- Pivot journal for one side plate of a gripper jaw; it also keeps that plate on.
- Datum: the side face of a 16 mm thick aluminium bar with an M5 thread right through. An equal pivot sits on the opposite face, in the same thread.
- The side plate is 3.04 mm thick and starts 0.2 mm from the datum. It has a plastic bush pressed in: 8 mm bore, 10 mm outside, 3 mm long.
- An M5 x 16 button screw (head 9.5 mm) comes in from outside and must clamp the journal, not the plate.
- Load 120 N across the pivot, swinging 20° and back 50 times a minute.
- No grease: it works above food and is hosed nightly.
- 96 a year.

The screw itself would make a rough and undersized pivot, so a stainless sleeve takes the wear. It is turned from 304 bar in one piece with its collar.

The journal is 7.9 mm across, 0.1 mm smaller than the bush, and 3.44 mm long. That is 0.4 mm longer than the plate is thick, so the screw can be tightened fully and the jaw still swings. Pressure on the bush is 120 / (7.9 × 3) = 5 MPa, which dry plastic bears.

The 13 mm collar overlaps the plate's 10 mm hole by 1.5 mm all round and so keeps the jaw on. Its thickness brings the sleeve to 8.5 mm overall. The screw then enters the bar by 7.5 mm, and the two opposing screws stay 1 mm apart in the shared thread.

CAD program (build123d, mm):

```python
"""Finger sleeve."""

from build123d import *

SHEET = 3.04
FIT = 0.05
FINGER_BUSH = (10, 8, 3)


def outline(points, plane=Plane.XY):
    """A face through corners (u, v); a third size rounds that corner."""
    with BuildSketch(plane) as sketch:
        with BuildLine():
            Polyline(*[p[:2] for p in points], close=True)
        make_face()
        for u, v, radius in [p for p in points if len(p) > 2]:
            fillet(sketch.vertices().sort_by_distance((u, v, 0))[0], radius)
    return sketch.sketch


def turned(*points, mode=Mode.ADD):
    """Revolves corners (diameter, z) about Z; a third size chamfers that corner."""
    corners = []
    for k, (d, z, *edge) in enumerate(points):
        here = Vector(d / 2, z)
        near = [Vector(p[0] / 2, p[1]) for p in (points[k - 1], points[(k + 1) % len(points)])]
        corners += [here + (p - here).normalized() * edge[0] for p in near] if edge else [here]
    revolve(outline([(c.X, c.Y) for c in corners], Plane.XZ), Axis.Z, mode=mode)


SLEEVE_L = 8.5

d, length = FINGER_BUSH[1] - 2 * FIT, SHEET + 0.4
with BuildPart() as journal:
    turned((5.1, 0), (d, 0), (d, length), (13, length), (13, SLEEVE_L, 0.3), (5.1, SLEEVE_L))

result = journal.part
```
